The 35 MHz receiver of a quadcopter needs an outside aerial that survives grass, car boots and careless hands. Design its conductor.

- It is fixed by one M3 screw on a flat plate, 40 mm from the craft's centre and 57 mm above the ground. A solder tag and a nut clamp it there, and the receiver's lead ends on the tag.
- It leaves the hub midway between two arms. The propeller discs on either side come within 40 mm of that line, about 107 mm above the ground.
- It must stay within 400 mm of the centre and off the ground when the craft stands.
- Within that room, longer is better for reception.
- A 5 mm bead is glued on its end to protect eyes.
- Five a year.

Reception wants length, so the wire uses most of the room: with its bead it reaches 361 mm from the centre. That is still far short of a quarter wave, 2.1 m at 35 MHz, so the range is to be tested.

It is 0.8 mm spring steel, bent in one run on a wire bender and blackened. An open eye, 3.4 mm inside, goes round the M3 screw, so no terminal is needed.

The wire droops by 3 degrees. It moves away from the level of the propellers on its way out, and without sag its end would be about 41 mm above the ground. But its own weight and the bead's bend it down by another 19 mm: about 4 mm from the rod's bending, 6 from the coil's and 9 from the stem's. That leaves about 20 mm under the bead. A droop of 6 degrees would leave only about 4 mm there, and a bend that is one degree out takes 5 mm, so the whip could touch the ground.

A coil of six turns follows the 66 mm stem. It packs about 70 mm of wire into 13 mm of length, so the whip yields there when something catches the outer rod, and springs back. The rod beyond it is a straight 226 mm.

CAD program (build123d, mm):

```python
"""Whip. The origin is on the M3 screw's axis at the plate's top face, 40 mm from the craft's centre and 57 mm above the ground; Y points outward and Z up."""

from functools import cache
from build123d import *

WHIP_D = 0.8
WHIP_EYE_R = 2.1
WHIP_BEND_R = 1.6
WHIP_DROOP = 3  # its end sags another 19 mm
WHIP_ROOT, WHIP_STEM = 10, 66
WHIP_ROD = 226
COIL_R, COIL_TURNS, COIL_PITCH = 1.9, 6, 2.2
WHIP_STEPS = [("FEED", 1), ("BEND", 135, WHIP_EYE_R, 0), ("BEND", 135, WHIP_EYE_R, 0), ("FEED", WHIP_ROOT), ("TURN", 90), ("BEND", WHIP_DROOP, 20, 0), ("FEED", WHIP_STEM),
              ("TURN", -90), ("BEND", 90, WHIP_BEND_R, 0), ("TURN", 90), ("BEND", 360 * COIL_TURNS, COIL_R, COIL_PITCH), ("TURN", 90), ("BEND", 90, WHIP_BEND_R, 0), ("FEED", WHIP_ROD)]
WHIP_START = (Vector(-1, WHIP_EYE_R, WHIP_D / 2), Vector(1, 0, 0), Vector(0, -1, 0))  # point, heading, side of the first bend


@cache
def whip_path():
    point, heading, toward = WHIP_START
    edges = []
    for word, amount, *bend in WHIP_STEPS:
        axis = heading.cross(toward)
        if word == "TURN":
            toward = toward.rotate(Axis((0, 0, 0), heading), amount)
            continue
        if word == "FEED":
            edges.append(Edge.make_line(point, point + heading * amount))
        else:
            radius, pitch = bend
            plane = Plane(point + toward * radius, x_dir=-toward, z_dir=axis)
            edges.append(plane * Edge.make_helix(pitch, pitch * amount / 360, radius) if pitch else Edge.make_circle(radius, plane, 0, amount))
            heading, toward = (v.rotate(Axis((0, 0, 0), axis), amount) for v in (heading, toward))
        point = edges[-1] @ 1
    return edges


with BuildPart() as whip:
    for edge in whip_path():
        with BuildSketch(Plane(edge @ 0, z_dir=edge % 0)):
            Circle(WHIP_D / 2)
        sweep(path=edge, is_frenet=edge.geom_type == GeomType.BSPLINE)
        if edge.geom_type == GeomType.BSPLINE:
            with Locations(edge @ 0, edge @ 1):
                Sphere(WHIP_D / 2 + 0.05)

result = whip.part
```
